Oil at 4 bar has to be shared between two fast valves, each feeding its own spray nozzle. This block does it inside a narrow housing. Datum: the middle of the block's lower edge, at the wall it is fixed to.

- Wall 1.2 thick, with a 22 mm hole at height 17. An accumulator's G1/8 stud comes through it and seals on the block with a bonded washer.
- Two M5 screws through the wall, 29 either side, at height 31.
- Two solenoid valves, 22 wide and 40 high, on the face away from the wall. Each has two 4 mm ports 10 apart and two M3 screws 32 apart, on one upright line.
- Two G1/8 outlets, upward, for fittings 14 across flats.
- An M4 temperature probe that reads the oil.
- Room: 88 wide, 60 high, 45 deep.
- -15 to 40 °C; 200 a year.

Everything here is a drilled hole, so I start from an aluminium block, 70 x 44 x 30, and machine it from four sides. The inlet meets a 6 mm cross gallery at height 17. The gallery is drilled from one end and closed with an M8 x 1 taper plug.

The valves sit 26 apart, which leaves 4 mm between their bodies. Each valve's lower port lines up with the gallery, 15 deep. Its upper port runs 17 deep into the bottom of the outlet above. So every passage is straight and short, which helps with short pulses. The outlets end more than 3 mm above the gallery, drill point included, so oil can only pass through the valves.

The probe screws into a blind hole in the top, and reads the metal beside the oil without another joint to leak. Aluminium follows the oil's temperature well. Only the sealing faces need facing cuts.

The model, in build123d:

```python
"""Manifold. Its back lies on x = 0. The inlet feeds a cross gallery; each valve passes oil from there up to its outlet."""

from math import radians, tan
from build123d import *

X, Y, Z = Vector(1, 0, 0), Vector(0, 1, 0), Vector(0, 0, 1)
SIDES = (-1, 1)  # either way from a middle
G18_D = 9.73
G18_DEPTH = 8
G18_CORE = 8.8
MANIFOLD_W = 70
MANIFOLD_H = 44
MANIFOLD_T = 30
MANIFOLD_THREAD = 11
GALLERY_Z, GALLERY_X, GALLERY_D, GALLERY_L = 17, 15, 6, 52
PLUG_D, PLUG_CORE, PLUG_THREAD = 8, 7, 11  # M8 x 1 for a DIN 906 taper plug
VALVE_Y = 13
VALVE_Z = 22
VALVE_PORT = 4
VALVE_PORT_STEP = 5
VALVE_SCREW_STEP = 16
VALVE_THREAD = 7
OUTLET_X, OUTLET_DEPTH, INLET_DEPTH, MANIFOLD_SCREW_Y, MANIFOLD_SCREW_Z = 11, 19, 15, 29, 31
PROBE_AT = (-23, 28)
PROBE_D = 4
PROBE_THREAD = 8


def at(point, axis=Z, x=None):
    """A place whose z points along axis."""
    return Plane(origin=point, x_dir=x, z_dir=axis).location


def outline(corners):
    """A flat face through corners (x, y) or (x, y, radius)."""
    face = Face(Wire.make_polygon([c[:2] for c in corners]))
    for x, y, r in (c for c in corners if len(c) == 3):
        face = face.fillet_2d(r, [face.vertices().sort_by_distance((x, y, 0))[0]])
    return face


def turned(corners):
    """The body of a half section (radius, z) about z."""
    with BuildPart() as part:
        with BuildSketch(Plane.XZ):
            add(outline(corners))
        revolve(axis=Axis.Z)
    return part.part


def drilled(start, way, d, depth, thread=None, thread_depth=0):
    """A blind hole that ends in the drill's point, with its thread at the mouth."""
    mouth = [(thread / 2, 0), (thread / 2, thread_depth), (d / 2, thread_depth)] if thread else [(d / 2, 0)]
    return turned([(0, 0), *mouth, (d / 2, depth), (0, depth + d / 2 * tan(radians(20)))]).moved(at(start, way))


VALVE_SCREWS = [(side * VALVE_Y, VALVE_Z + end * VALVE_SCREW_STEP) for side in SIDES for end in SIDES]
VALVE_FEEDS = [(side * VALVE_Y, VALVE_Z + end * VALVE_PORT_STEP, depth) for side in SIDES
               for end, depth in ((-1, MANIFOLD_T - GALLERY_X), (1, MANIFOLD_T - OUTLET_X - 2))]

with BuildPart() as manifold:
    Box(MANIFOLD_T, MANIFOLD_W, MANIFOLD_H, align=(Align.MAX, Align.CENTER, Align.MIN))
    add(drilled((0, 0, GALLERY_Z), -X, G18_CORE, INLET_DEPTH, G18_D, G18_DEPTH), mode=Mode.SUBTRACT)
    for hole in ((GALLERY_D, GALLERY_L), (PLUG_CORE, PLUG_THREAD + 2, PLUG_D, PLUG_THREAD)):
        add(drilled((-GALLERY_X, MANIFOLD_W / 2, GALLERY_Z), -Y, *hole), mode=Mode.SUBTRACT)
    for side in SIDES:
        add(drilled((-OUTLET_X, side * VALVE_Y, MANIFOLD_H), -Z, G18_CORE, OUTLET_DEPTH, G18_D, G18_DEPTH), mode=Mode.SUBTRACT)
        add(drilled((0, side * MANIFOLD_SCREW_Y, MANIFOLD_SCREW_Z), -X, 4.2, MANIFOLD_THREAD + 3, 5, MANIFOLD_THREAD), mode=Mode.SUBTRACT)
    add([drilled((-MANIFOLD_T, y, z), X, VALVE_PORT, depth) for y, z, depth in VALVE_FEEDS], mode=Mode.SUBTRACT)
    add([drilled((-MANIFOLD_T, y, z), X, 2.5, VALVE_THREAD + 2, 3, VALVE_THREAD) for y, z in VALVE_SCREWS], mode=Mode.SUBTRACT)
    add(drilled((*PROBE_AT, MANIFOLD_H), -Z, 3.3, PROBE_THREAD + 2, PROBE_D, PROBE_THREAD), mode=Mode.SUBTRACT)

result = manifold.part
```
